Close the open end of a belt-driven differential and carry that end in its bearing. Measure y outward along the axle from the car's middle.

- The body's open end has a recess, 28 mm across and 1 mm deep, with its floor at y 5.6. Two M2 threads lie there on an 11 mm radius, opposite each other.
- Four planet gears have 3.15 mm stubs that reach y 7.6. They lie on a 9 mm radius, in pairs 20.5° to each side of the diameter at right angles to the threads.
- A sun gear's 9.96 mm journal passes out through the middle.
- The bearing, 15 x 21 x 4 mm, sits at y 9 to 13, with a 0.2 mm shim behind it.
- A fixed wall begins at y 9, and the cover turns beside it at up to 850 rpm.
- The gears run in grease, which must not leak past the stubs.

This end has to run true with the far one, so the cover's rim is turned to 27.96 mm and drops into the 28 mm recess. A small chamfer leads it in. Hub and rim are both turned, from aluminium 6061-T6.

The disc ends at y 8.5, half a millimetre from the fixed wall. A screw head standing proud would strike it, so the two M2 screws are countersunk.

That makes the disc 2.9 mm thick. The planets' holes are 3.2 mm wide and 2.2 mm deep, which leaves a 0.7 mm floor. Through holes would let the grease out.

The hub has a 10 mm bore for the sun's journal and grips the bearing's inner ring with 0.006 mm of interference. A step 16.6 mm across backs the shim without touching the bearing's outer ring.

CAD program (CadQuery, mm):

```python
"""Differential cover. Z runs outward along the axle from the car's middle, and is the brief's y."""

import math
import cadquery as cq

M2_CLEAR = 2.4
M2_SINK = 4.48
BULKHEAD_Y = 9
DIFF_BEARING = (15, 21, 4)
TIGHT = 0.006
PLANET_R = 9
PLANET_GAP = 6.3
PAIR_ANGLE = math.degrees(math.asin(PLANET_GAP / 2 / PLANET_R))
PLANET_ANGLES = [base + way * PAIR_ANGLE for base in (0, 180) for way in (1, -1)]
DIFF_ROOM, DIFF_WALL, JOURNAL_D, COVER_D, COVER_SCREW_R = 5.6, 8.5, 10, 28, 11
DIFF_SHIM = 0.2  # chosen at assembly to take up the end play
PLANET_PIN = 3.2
PLANET_SEAT = 2.2
SIDES = (1, -1)


def polar(radius, angle):
    return radius * math.cos(math.radians(angle)), radius * math.sin(math.radians(angle))


def diff_hub():
    """The end of the differential that runs in a bearing, as (radius, z)."""
    r, end = (DIFF_BEARING[0] + TIGHT) / 2, BULKHEAD_Y + DIFF_BEARING[2] + 0.3
    return [
        (r + 0.8, DIFF_WALL),
        (r + 0.8, BULKHEAD_Y - DIFF_SHIM),
        (r, BULKHEAD_Y - DIFF_SHIM),
        (r, end - 0.3),
        (r - 0.3, end),
        (JOURNAL_D / 2, end),
    ]


cover = (
    cq.Workplane("XZ")
    .polyline([
        (JOURNAL_D / 2, DIFF_ROOM),
        (COVER_D / 2 - 0.32, DIFF_ROOM),
        (COVER_D / 2 - 0.02, DIFF_ROOM + 0.3),
        (COVER_D / 2 - 0.02, DIFF_WALL),
        *diff_hub(),
    ])
    .close()
    .revolve(360, (0, 0), (0, 1))
    .copyWorkplane(cq.Workplane("XY", origin=(0, 0, DIFF_ROOM)))
    .pushPoints([polar(PLANET_R, a) for a in PLANET_ANGLES])
    .circle(PLANET_PIN / 2)
    .cutBlind(PLANET_SEAT)
    .copyWorkplane(cq.Workplane("XY", origin=(0, 0, DIFF_WALL)))
    .pushPoints([(0, s * COVER_SCREW_R) for s in SIDES])
    .cskHole(M2_CLEAR, M2_SINK, 90, depth=3)
)

result = cover
```
